Arc metal from the contacts of our 15 kV vacuum interrupter could burn through the 0.15 mm bellows round the moving stem. We need a cover for it, 5,000 a year.

Heights are from its seat, a stem shoulder facing the contacts, 34.9 mm across with a 25.9 mm neck above. Contacts are new and closed.

- Contact backing: 4.3 mm above, moves with the stem.
- Bellows: 49 mm across, folds from 2.5 to 63.5 mm below.
- End plate: 63.5 mm below.
- End shield, at the stem's potential: top 48.3 mm below, 70 mm opening.
- Floating vapour shield: 78 mm mouth, rim 35.7 mm below. Keep 10 mm away; the open contacts must withstand 95 kV.

The stem drops 10 mm to open, 12 mm at its stop, and rises 3 mm further as contacts wear. The cover carries no load current. Assembly heats it to 870 °C in vacuum.

The cover must stop droplets without rubbing on the bellows' folds or adding a sharp edge to the electric field. It is a deep cup, open downward, in 0.8 mm 304L. Steel melts well above copper, and its resistance doesn't matter because no load current passes.

The 26 mm hole leaves 0.1 mm on the neck's diameter for braze filler, and the flat top rests on the shoulder. At 54 mm outside, the skirt clears the folds by 1.7 mm all round and the vapour shield's mouth by 12 mm.

The skirt reaches 48.2 mm below the seat. With the contacts open 10 mm, its plain cut edge is 9.9 mm inside the end shield, which screens it, so it needs no curl. At the 12 mm stop it still clears the end plate by 3.3 mm.

The top corner, 2.9 mm in outside radius, eases both the field and the drawing. Before trim allowance the blank is about 114 mm across, 2.1 times the cup, so it takes two draws. The hole is then pierced and the edge trimmed.

The part in CadQuery (millimetres):

```python
"""Bellows shield."""

import cadquery as cq

NECK_D = 26
SHIELD_T = 0.8
HOOD_D, HOOD_H, HOOD_BEND = 54, 49, 2.5  # bellows shield; the end shield screens its cut edge

neck = NECK_D / 2
outer = HOOD_D / 2
inner = outer - SHIELD_T
rim = SHIELD_T - HOOD_H

# HOOD_BEND is the bend radius at the middle of the sheet
bend_x = outer - SHIELD_T / 2 - HOOD_BEND
bend_z = SHIELD_T / 2 - HOOD_BEND

result = (
    cq.Workplane("XZ")
    .moveTo(neck, SHIELD_T)
    .lineTo(bend_x, SHIELD_T)
    .tangentArcPoint((outer, bend_z), relative=False)
    .lineTo(outer, rim)
    .lineTo(inner, rim)
    .lineTo(inner, bend_z)
    .tangentArcPoint((bend_x, 0), relative=False)
    .lineTo(neck, 0)
    .close()
    .revolve(360, (0, 0, 0), (0, 1, 0))
)
```
